Background: a small motor drives the gear train of a hobby servo, and this gear passes on its torque. Datum: the step on the motor's shaft, z = 0, z up along the axis, mm.

- Shaft above the step: Ø1, 1.5 long, with a flat 0.2 deep.
- Mating wheel: 46 teeth, module 0.2, 20° pressure angle, tip Ø9.4, from z = 0.05 to 0.85, on an axis 5.5 away. It is lowered into mesh from above.
- Reduction: about 5.1:1.
- Load: 0.9 mN·m at stall; 18,600 rpm running.
- Room: a fixed peg ends at z = 1.65, and the gear must pass a Ø3.95 hole.
- Greased, in humid air. 200,000 a year.

A reduction of 5.1 from a 46-tooth wheel means nine teeth. The load is small: 0.9 N·mm at a working radius of 0.9 mm is 1 N. Moulded PA6 carries that even when moist.

The teeth are shifted outward by 0.45 module, to a tip of 2.35 mm. That thickens their roots and leaves a rim of about 0.27 mm round the shaft. The rim is thin, so the press fit is only 0.012 mm and the D-shaped bore carries the torque on the shaft's flat.

The gear is 1.5 mm high and sits on the shaft's step. It covers the wheel's full face and stays 0.15 mm below the peg. The upper tooth ends are chamfered so that the wheel finds its mesh as it drops in. A lead-in at the bottom of the bore helps the gear onto the shaft.

CAD program (FreeCAD, mm):

```python
"""Motor pinion. Pressed on the flat of the motor's shaft, down to its step"""

import math
import FreeCAD as App
import Part
from FreeCAD import Vector

EDGE_R = 0.1
CENTRES = 5.5
SHAFT_GRIP = 0.012
LEAD_IN = 0.3
BREAK = 0.15
STAGES = [(0.2, 9, 46, 0.45, 2.35, 9.4), (0.2, 10, 44, 0.55, 2.58, 9.24), (0.25, 11, 32, 0.6, 3.48, 8.5), (0.35, 7, 23, 0.6, 3.4, 8.96)]
PRESSURE_ANGLE, BACKLASH, ROOT_GAP = 20, 0.1, 0.15  # backlash and root gap in modules
TOOTH_LEAD = 0.2  # the pinions' upper ends are chamfered for the wheel that drops into them
PINION_H = 1.5
MOTOR_SHAFT_D = 1
MOTOR_FLAT = 0.2

Z_AXIS = Vector(0, 0, 1)


def polar(radius, degrees):
    return Vector(radius * math.cos(math.radians(degrees)), radius * math.sin(math.radians(degrees)), 0)


def involute(angle):
    return math.tan(angle) - angle


def spline(points):
    curve = Part.BSplineCurve()
    curve.interpolate(points)
    return curve.toShape()


def teeth(module, count, shift, tip_d, mate_d):
    """Involute spur outline with rounded roots that clear the mate's tips; a tooth points along +x."""
    alpha = math.radians(PRESSURE_ANGLE)
    pitch_r, step = module * count / 2, 360 / count
    base_r, tip_r = pitch_r * math.cos(alpha), tip_d / 2
    root_r = CENTRES - mate_d / 2 - ROOT_GAP * module
    thickness = module * (math.pi / 2 + 2 * shift * math.tan(alpha) - BACKLASH / 2)

    def half_angle(radius):
        roll = math.acos(min(base_r / radius, 1))
        return math.degrees(thickness / 2 / pitch_r + involute(alpha) - involute(roll))

    heel_r = root_r + 0.25 * module
    start_r = max(base_r, heel_r)
    flank = [(r, half_angle(r)) for r in (heel_r, start_r + 0.15 * (tip_r - start_r), start_r + 0.55 * (tip_r - start_r), tip_r)]
    rise, fall = ([polar(r, side * a) for r, a in flank] for side in (-1, 1))
    tooth = [
        spline(rise),
        Part.LineSegment(rise[-1], fall[-1]).toShape(),
        spline(fall),
        Part.Arc(fall[0], polar(root_r, step / 2), polar(heel_r, step - flank[0][1])).toShape(),
    ]
    edges = [edge.rotated(Vector(), Z_AXIS, k * step) for k in range(count) for edge in tooth]
    return Part.Face(Part.Wire(edges))


def pinion_teeth(stage, z, height):
    module, count, _, shift, tip_d, mate_d = STAGES[stage]
    outline = teeth(module, count, shift, tip_d, mate_d).translated(Vector(0, 0, z))
    pinion = outline.extrude(Vector(0, 0, height))
    tip_r, top = tip_d / 2, z + height
    lead = Part.Face(Part.makePolygon([
        Vector(tip_r - LEAD_IN, 0, top),
        Vector(tip_r + LEAD_IN, 0, top - 2 * TOOTH_LEAD),
        Vector(tip_r + LEAD_IN, 0, top),
        Vector(tip_r - LEAD_IN, 0, top),
    ]))
    # the seam of the revolved cone lies in a gap between two teeth
    lead = lead.rotated(Vector(), Z_AXIS, 180 / count)
    return pinion.cut(lead.revolve(Vector(), Z_AXIS, 360))


def d_shaft(diameter, flat, height, taper=0):
    """A shaft's driving end, with a flat of that depth toward +x; a taper narrows it upward."""
    radius = diameter / 2
    inset = height * math.tan(math.radians(taper))
    if taper:
        body = Part.makeCone(radius, radius - inset, height)
    else:
        body = Part.makeCylinder(radius, height)
    side = Part.Face(Part.makePolygon([
        Vector(-diameter, -diameter, 0),
        Vector(radius - flat, -diameter, 0),
        Vector(radius - flat - inset, -diameter, height),
        Vector(-diameter, -diameter, height),
        Vector(-diameter, -diameter, 0),
    ]))
    return body.common(side.extrude(Vector(0, 2 * diameter, 0)))


def pinion_mouth():
    """The lead-in of the motor pinion's bore"""
    return d_shaft(MOTOR_SHAFT_D + EDGE_R, MOTOR_FLAT, BREAK, 25)


pinion = pinion_teeth(0, 0, PINION_H)
pinion = pinion.cut(d_shaft(MOTOR_SHAFT_D - SHAFT_GRIP, MOTOR_FLAT, PINION_H))
pinion = pinion.cut(pinion_mouth())

result = pinion
Part.show(result)
```
